Sample plates are put by hand onto an orbiting stage and must not shift at 1,500 rpm on a 1 mm radius. This piece pushes the plate's long side against two fixed stops opposite, 40 mm either side of the stage's centre line. A second clip pushes the front short side with 4 N, 7 mm off the middle towards this piece, against two stops at the rear, 25 mm either side of the middle. Datum is the top edge of the stage's vertical flank, which is 22 mm high: the plate's edge lies 6.25 mm inward, and its lowest 2.4 mm is a flange that may be pressed. A filled plate weighs up to 0.1 kg and is 14.4 mm high; nothing may stand above it. It should find its way in from 2 mm off. Splashes of buffer occur, and 150 pieces are needed yearly.

At 157 rad/s the plate pulls with 0.1 x 0.001 x 157² = 2.5 N, so the spring aims at about 4 N. Buffer calls for stainless: 301 spring strip, 0.2 mm thick, laser-cut and bent three times.

The strip is screwed low on the flank, 18 mm down, to gain free length. It rises past the edge, turns inward and presses the flange with a rounded nose that stands 1.5 mm into the plate's place. The blade is 90 mm wide for a steady push, but stands on two legs of 18 mm, because a full-width one would be 2.5 times as stiff. With about 17.5 mm free, the force is 3 x 190,000 x 0.024 x 1.5 / 17.5³ = 3.8 N, and the stress stays below 400 MPa at the screw holes.

The clip sits at the stage's middle, so each stop gets 3.8 / 2 = 1.9 N, while the plate pulls away from it with 2.5 / 2 = 1.25 N. Only 18 mm farther forward, it would leave the rear stop 3.8 x 22 / 80 = 1.05 N, which is 0.2 N too little, and the second clip would have to keep the plate from turning. So the plate stays put without help from friction. The stage's designer is asked to move the clip's two M3 threads 18 mm to the rear, to 36 mm either side of the stage's middle.

Above the nose a lip leans outward to guide the plate in. It ends about 10 mm up, below the plate's top, with its edge turned away from fingers.

The part in CadQuery (millimetres):

```python
"""Side clip."""

import math
import cadquery as cq


def polar(radius, angle):
    return radius * math.cos(math.radians(angle)), radius * math.sin(math.radians(angle))


CLEARANCE = {2: 2.4, 2.5: 2.9, 3: 3.4, 4: 4.5, 5: 5.5}
LEAF_T, SIDE_LEAF, LEAF_LEG, LEAF_SCREW_Z = 0.2, 90, 18, -18


def strip(points, thickness, radius):
    """The section of a bent sheet whose middle runs through points."""
    path = [cq.Vector(p) for p in points]
    ways = [(b - a).normalized() for a, b in zip(path, path[1:])]
    normals = [cq.Vector(-w.y, w.x) for w in ways]
    mitres = [normals[0], *((a + b) * (1 / (1 + a.dot(b))) for a, b in zip(normals, normals[1:])), normals[-1]]
    left, right = ([(p + m * (s * thickness / 2)).toTuple() for p, m in zip(path, mitres)] for s in (1, -1))
    section = cq.Sketch().polygon([*right, *left[::-1], right[0]])
    for k in range(1, len(path) - 1):
        inside, outside = (left[k], right[k]) if ways[k - 1].cross(ways[k]).z > 0 else (right[k], left[k])
        section = section.reset().vertices(cq.selectors.NearestToPointSelector(inside)).fillet(radius)
        section = section.reset().vertices(cq.selectors.NearestToPointSelector(outside)).fillet(radius + thickness)
    return section.reset()


length = SIDE_LEAF

knee = cq.Vector(-LEAF_T / 2, 1.5)
nose = knee + cq.Vector(8.2, -1.4)
lip = nose + cq.Vector(polar(11, 110))
section = strip(
    [(knee.x, LEAF_SCREW_Z - 4), knee, nose, lip, lip + cq.Vector(polar(3, 210))],
    LEAF_T,
    4 * LEAF_T,
)
clip = cq.Workplane("YZ").placeSketch(section).extrude(length / 2, both=True)

# the blade stands on two legs, which keep it soft
bottom, top = 2 * LEAF_SCREW_Z, -1.5
opening = (
    cq.Workplane("XY")
    .box(length - 2 * LEAF_LEG, 2, top - bottom)
    .edges("|Y")
    .fillet(3)
    .translate((0, 0, (bottom + top) / 2))
)
clip = clip.cut(opening)

screws = (
    cq.Workplane("XZ", origin=(0, 0, LEAF_SCREW_Z))
    .rarray(length - LEAF_LEG, 1, 2, 1)
    .circle(CLEARANCE[3] / 2)
    .extrude(1, both=True)
)
clip = clip.cut(screws)

result = clip
```
